In a liquid-cooled server, two cold plates joined by hoses must be lifted off their chips together. A part is needed that spans both and carries a folding bar handle.

Datum: midway between the plates; z from the server's underside.

- Plate frames: top at z = 41.5, tapped M3 at x = ±124, y = ±12.
- Hose elbows reach z = 57, and the hoses' clamps z = 59.1. Hoses leave sideways up to z = 56.5.
- Drip trays end at x = ±113.5.
- Plate screws with 9 mm heads at x = ±25 and ±119, y = ±31 must stay reachable from above.
- Handle saddles: 3 mm thick at their M3 screws, at x = -65 and 89, y = 0 and 16. The folded handle stays below the cover at z = 87.
- Lift: 100 N, which includes the pull of the film that sticks plate to chip.
- 6,000 a year.

The span is long and the lift is modest, so a shallow channel of 1 mm galvanised steel will do, punched on a turret and bent on a brake.

The top lies at z = 70, 12 mm clear of the elbows, and leaves 17 mm under the cover for the handle. It is 52 mm wide, so its edges stop 0.5 mm short of the plate screws' heads and a driver gets past.

Lips 8 mm deep along both edges stiffen it and still clear the hoses by 5 mm. The handle sits 12 mm off the middle, so the left foot carries 45 N and the right one 55 N. The bending moment peaks at the left saddle, at 45 × 59 = 2,655 N·mm, and the channel's section modulus of 36 mm³ makes that about 74 MPa. The legs stand just outside the drip trays and end in feet with two screws each. The handle's hinge also lies at y = 8, so in the right foot the screw at y = 12 carries 55 × 20 / 24 = 46 N. On its half of the foot's width 46 × 9.5 / 3.75 gives 117 MPa, which is under the yield of 140 MPa, but with little to spare.

Tapped collars take the saddles' screws, so there are no loose nuts to fall on the boards. The bridge ties two separately sprung plates, and relies on thin sheet to give when the chips differ in height.

The model, in OpenSCAD:

```openscad
// Bridge. About the middle between its two plates, on the server's underside.

$fn = 96;
eps = 0.01;

T = 1; // chassis sheet
R = 1; // its inside bend radius
COLLAR_H = 1.1;
GPU_X = [-42, 102];
GPU_TOP = 25;
BASE_T = 4;
LID_T = 10;
FRAME_T = 2.5;
LID_TOP = BASE_T + LID_T;
FRAME_TOP = LID_TOP + FRAME_T;
BRIDGE_X = (GPU_X[0] + GPU_X[1]) / 2;
BRIDGE_L = 230;
BRIDGE_W = 52;
BRIDGE_TOP = 70;
BRIDGE_LIP = 8;
BRIDGE_FOOT_Z = GPU_TOP + FRAME_TOP;
FOOT_SCREW_X = 52;
FOOT_SCREW_Y = 12;
BAIL_L = 128;
BAIL_X = 12;
BAIL_Y = 8;
SADDLE_X = BAIL_L / 2 + 13;
SADDLE_HOLES = 16;
SIDES = [-1, 1];

SADDLE_SEATS = [for (s = SIDES, k = SIDES) [BAIL_X + s * SADDLE_X, BAIL_Y + k * SADDLE_HOLES / 2]];
FOOT_SEATS = [for (s = SIDES, k = SIDES) [s * (GPU_X[1] - BRIDGE_X + FOOT_SCREW_X), k * FOOT_SCREW_Y]];

leg = (BRIDGE_L - T) / 2;
lip = (BRIDGE_W - T) / 2;
outer = R + T; // outside bend radius

// quarter bend about c, from angle a to angle b
function bend(c, r, a, b) =
    let (n = $fn / 4)
    [for (i = [0:n]) let (t = a + (b - a) * i / n) c + r * [cos(t), sin(t)]];

// closes the right half of a profile with its mirror image
function both_sides(half) =
    concat(half, [for (i = [len(half) - 1:-1:0]) [-half[i][0], half[i][1]]]);

// top, legs and feet
module strip() {
    top_bend = [leg + T / 2 - outer, BRIDGE_TOP - outer];
    foot_bend = [leg - T / 2 + outer, BRIDGE_FOOT_Z + outer];
    rotate([90, 0, 0])
        linear_extrude(2 * (lip - 3), center = true)
            polygon(both_sides(concat(
                bend(top_bend, outer, 90, 0),
                bend(foot_bend, R, 180, 270),
                [[leg + 15, BRIDGE_FOOT_Z + T], [leg + 15, BRIDGE_FOOT_Z]],
                bend(foot_bend, outer, 270, 180),
                bend(top_bend, R, 0, 90)
            )));
}

// top and lips
module channel() {
    lip_bend = [lip + T / 2 - outer, BRIDGE_TOP - outer];
    rotate([90, 0, 90])
        linear_extrude(2 * (leg - 3), center = true)
            polygon(both_sides(concat(
                bend(lip_bend, outer, 90, 0),
                [[lip + T / 2, BRIDGE_TOP - BRIDGE_LIP], [lip - T / 2, BRIDGE_TOP - BRIDGE_LIP]],
                bend(lip_bend, R, 0, 90)
            )));
}

// tapped collars under the top
module collars() {
    for (p = SADDLE_SEATS)
        translate([p[0], p[1], BRIDGE_TOP - T - COLLAR_H])
            cylinder(d = 3 + T, h = COLLAR_H + eps);
}

module bridge() {
    difference() {
        union() {
            strip();
            channel();
            collars();
        }
        for (p = SADDLE_SEATS)
            translate([p[0], p[1], BRIDGE_TOP - T - COLLAR_H - eps])
                cylinder(d = 3, h = T + COLLAR_H + 2 * eps);
        for (p = FOOT_SEATS)
            translate([p[0], p[1], BRIDGE_FOOT_Z - eps])
                cylinder(d = 3.4, h = T + 2 * eps);
    }
}

bridge();
```
